- Stops a laser cutter's head at the end of its travel along a crossbeam, if the drive overruns.
- The beam is an aluminium box whose front face is 48 mm high with a 6 mm wall. Screws may go in along its middle line, beyond the stopping plane only.
- A rubber buffer, 20 mm across with an M6 stud 8 mm long, must stand on the stopping plane and point at the head.
- The head strikes with the edge of a 6.35 mm plate, centred 31.2 mm in front of the beam's face and level with its middle line.
- Worst blow: 1,000 N along the beam.
- One at each end of the beam, so 300 a year.

A blow 31 mm off the beam tries to tip the stop over, so the foot must be long in the direction of the blow. That suits the rule that screws stay beyond the stopping plane: an L whose foot runs 48 mm outwards and whose flange stands 44 mm forward.

It is 6.35 mm S235, 40 mm wide, laser cut and folded once. The flange is tapped M6 for the buffer, in line with the striking plate. Two M4 screws hold the foot, 24 and 40 mm out. The first head clears the 10 mm inside radius of the fold.

Tipping about the toe, the first screw carries about 1,170 N, which 6 mm of aluminium thread can hold. The foot is weakest at that screw's hole: 28 N m over 239 mm³ is 117 MPa, half of yield. The piece is the same at both ends, turned over.

CAD program (CadQuery, mm):

```python
"""Beam stop."""

import cadquery as cq

THICK_T = 6.35
THICK_R = 10
CLEAR = {3: 3.4, 4: 4.5, 5: 5.5, 6: 6.6, 8: 9, 10: 11}  # clearance holes
BLOCK_H = 28
X_STOP_SCREWS = (24, 40)

X_BUFFER_Y = -BLOCK_H - THICK_T / 2

result = (
    cq.Workplane("XY")
    .polyline(
        [
            (X_STOP_SCREWS[1] + 8, 0),
            (0, 0),
            (0, -44),
            (THICK_T, -44),
            (THICK_T, -THICK_T),
            (X_STOP_SCREWS[1] + 8, -THICK_T),
        ]
    )
    .close()
    .extrude(20, both=True)
    .edges(cq.selectors.NearestToPointSelector((0, 0, 0)))
    .fillet(THICK_R + THICK_T)
    .edges(cq.selectors.NearestToPointSelector((THICK_T, -THICK_T, 0)))
    .fillet(THICK_R)
    .copyWorkplane(cq.Workplane("XZ"))
    .pushPoints([(x, 0) for x in X_STOP_SCREWS])
    .circle(CLEAR[4] / 2)
    .cutBlind(THICK_T)
    .copyWorkplane(cq.Workplane("YZ"))
    .pushPoints([(X_BUFFER_Y, 0)])
    .circle(6 / 2)
    .cutBlind(THICK_T)
)
```
